A robot's carriage runs on a floor track made of two 120 mm square beams, whose centres lie 252 mm each side of the track's middle. This part closes the frame at each end and carries the carriage's two end buffers. Heights are from the beams' underside. The buffers are 40 mm across, with M10 studs 14 mm long, and stand 125 mm up and 125 mm each side of the middle. Reckon with 10 kN on each when the carriage runs into them. A cable tray 160 mm wide, with its underside 80 mm up, and the cables in it must pass through the middle. An M8 earth screw is needed at the end. Each track has two, which makes 200 a year.

One flat plate can join both beams, hold the buffers and leave a way for the cables. I laser-cut it from 15 mm S235 and weld it across the beam ends. It is 640 mm wide, so 8 mm stands out past each beam for the weld.

Each buffer sits 67 mm inward of its beam, and the plate bends there. At the beam's edge it is 150 mm high, so the stress is 10,000 × 67 / (150 × 15² / 6) = 119 MPa, about half of S235's yield. The 15 mm also takes the whole 14 mm stud.

The notch is 180 mm wide, which leaves 10 mm each side of the tray, and its floor lies 2 mm below the tray. Under it a strip 78 mm high still ties the two sides together. The M8 earth thread is in this strip, clear of buffers and cables. Corners in the notch have an 8 mm radius.

CAD program (CadQuery, mm):

```python
"""End plate. y is up, and the beams' underside lies at y = 20; z = 0 is the face on the beam ends."""

import cadquery as cq

SLEEPER = (160, 884, 20)
CROSS = 80
END_PLATE, END_NOTCH = (640, 150, 15), 180
FRAME_EARTH = (60, 60)
EARTH_SCREW = 8
DECK_Z = SLEEPER[2] + CROSS  # underside of the cable tray
BUFFER_Y = 125
BUFFER_Z = 145
BUFFER_SCREW = 10

half, top, notch = END_PLATE[0] / 2, SLEEPER[2] + END_PLATE[1], END_NOTCH / 2
side = [(half, SLEEPER[2]), (half, top), (notch, top), (notch, DECK_Z - 2)]

end = (
    cq.Workplane("XY")
    .polyline(side + [(-x, y) for x, y in side[::-1]])
    .close()
    .extrude(END_PLATE[2])
    .edges("|Z and (not <Y)")
    .fillet(8)
    .edges("|Z and <Y")
    .fillet(4)
)

# Tapped holes, at their nominal diameters
end = (
    end.faces(">Z")
    .workplane(origin=(0, 0, 0))
    .pushPoints([(-BUFFER_Y, BUFFER_Z), (BUFFER_Y, BUFFER_Z)])
    .hole(BUFFER_SCREW)
    .faces(">Z")
    .workplane(origin=(0, 0, 0))
    .pushPoints([FRAME_EARTH])
    .hole(EARTH_SCREW)
)

result = end
```
